Water comes down through a turning spindle and has to leave sideways into a fixed valve. This part makes that turn, and closes the swivel from below. Heights are in mm down from the swivel housing's lower face.
- Housing: 74 mm across, with a 46.99 mm seat. A bearing sits 6 mm up in it, with a 30 mm circlip below its inner ring. Four M5 screws come from below on a 63 mm circle, and the valve points midway between two of them.
- Spindle nose: 11.6 mm, ending at 14, with an O-ring 9 × 1.5 on a 9.6 mm groove at 7 to 9. The spindle widens to 25 mm at 1.5 mm above the housing's lower face.
- Valve: G1/4 nipple, 9 mm long, horizontal at 25. Its sealing washer is 20.6 mm across and 2 mm thick, and its outer face lies 12 mm from the axis.
- Any leak must stay out of the bearings.
- Room below: 85 mm.
- Pressure 4 bar, outdoors. 150 a year.

The O-ring needs a bore that is true to the spindle. So the cap has a spigot, 46.96 mm across, that fits the bearing's own seat and touches its outer ring. Inside it is recessed to 41 mm, clear of the circlip.

The body is turned from stainless 303, which stands constant water. The 12 mm bore squeezes the O-ring by a fifth and leaves the nose 0.2 mm a side. It is 16 mm deep, so the nose ends 2 mm above its floor. A 6 mm hole leads on down to the port.

The washer must seal on a flat, so the 30 mm body is milled off at 10 mm from the axis. That gives a face 22.4 mm wide and 23 mm high for the 20.6 mm washer, with the G1/4 port in it. Two 3 mm holes through the 5 mm flange drain whatever passes the O-ring before it can stand against the bearing.

The part in FreeCAD (millimetres):

```python
"""Union cap, drawn standing on its lower end at z = 0; the housing's lower face is at z = 36. Its spigot centres it in the lower bearing's seat, and two weep holes drain what passes the O-ring. The valve seals on the flat."""

import math
import FreeCAD as App
import Part
from FreeCAD import Vector

CLEAR = {3: 3.4, 4: 4.5, 5: 5.5, 6: 6.6, 8: 9, 10: 11}
HOUSING_D = 74
HOUSING_PCD = 63
CAP_T = 5
CAP_H = 36
CAP_SPIGOT = 6
CAP_R = 15
CAP_FLAT = 10
PORT_DOWN = 25
X, Z = Vector(1, 0, 0), Vector(0, 0, 1)


def circle_of(pcd, count=4, start=45):
    return [(pcd / 2 * math.cos(a), pcd / 2 * math.sin(a)) for a in (math.radians(start + k * 360 / count) for k in range(count))]


def turned(profile):
    """A body of revolution about z from (radius, z) points."""
    points = [Vector(r, 0, z) for r, z in profile]
    return Part.Face(Part.makePolygon(points + points[:1])).revolve(Vector(0, 0, 0), Z, 360)


def bore(d, depth, *places, way=Z):
    """Round holes from each place, running against way."""
    return [Part.makeCylinder(d / 2, depth, place, way * -1) for place in places]


WATERWAY = 6
CAP_TOP, CAP_BORE, CAP_FLOOR, CAP_PILOT, CAP_RECESS, WEEP_R = CAP_H + CAP_SPIGOT, 12, 20, 46.96, 41, 18
CAP_FLAT_L, CAP_WAY, CAP_PORT, CAP_THREAD = 23, 10, 13.5, 9.5  # the port's face, and the depths of the waterway, the port and its thread
UNION_CAP = [(0, 0), (CAP_R, 0), (CAP_R, CAP_H - CAP_T), (HOUSING_D / 2, CAP_H - CAP_T), (HOUSING_D / 2, CAP_H), (CAP_PILOT / 2, CAP_H), (CAP_PILOT / 2, CAP_TOP - 0.5), (CAP_PILOT / 2 - 0.5, CAP_TOP),
             (CAP_RECESS / 2 + 0.3, CAP_TOP), (CAP_RECESS / 2, CAP_TOP - 0.3), (CAP_RECESS / 2, CAP_H), (CAP_BORE / 2 + 0.8, CAP_H), (CAP_BORE / 2, CAP_H - 2), (CAP_BORE / 2, CAP_FLOOR), (0, CAP_FLOOR)]
PORT = 13.16
PORT_CORE = 11.8

mouth = Vector(CAP_FLAT, 0, CAP_H - PORT_DOWN)
cap = turned(UNION_CAP)
cap = cap.cut(Part.makeBox(CAP_R, 2 * CAP_R, CAP_FLAT_L, Vector(CAP_FLAT, -CAP_R, 0)))

holes = bore(CLEAR[5], CAP_T, *[Vector(u, v, CAP_H) for u, v in circle_of(HOUSING_PCD)])
holes += bore(3, CAP_T, *[Vector(0, s * WEEP_R, CAP_H) for s in (-1, 1)])
holes += bore(WATERWAY, CAP_WAY, Vector(0, 0, CAP_FLOOR))
holes += bore(PORT, CAP_THREAD, mouth, way=X)
for hole in holes:
    cap = cap.cut(hole)

core = Part.makeCylinder(PORT_CORE / 2, CAP_PORT, mouth, X * -1)
tip = Part.makeCone(PORT_CORE / 2, 0, PORT_CORE / 2 * math.tan(math.radians(31)), mouth - X * CAP_PORT, X * -1)
cap = cap.cut(core.fuse(tip))

result = cap.removeSplitter()
Part.show(result)
```
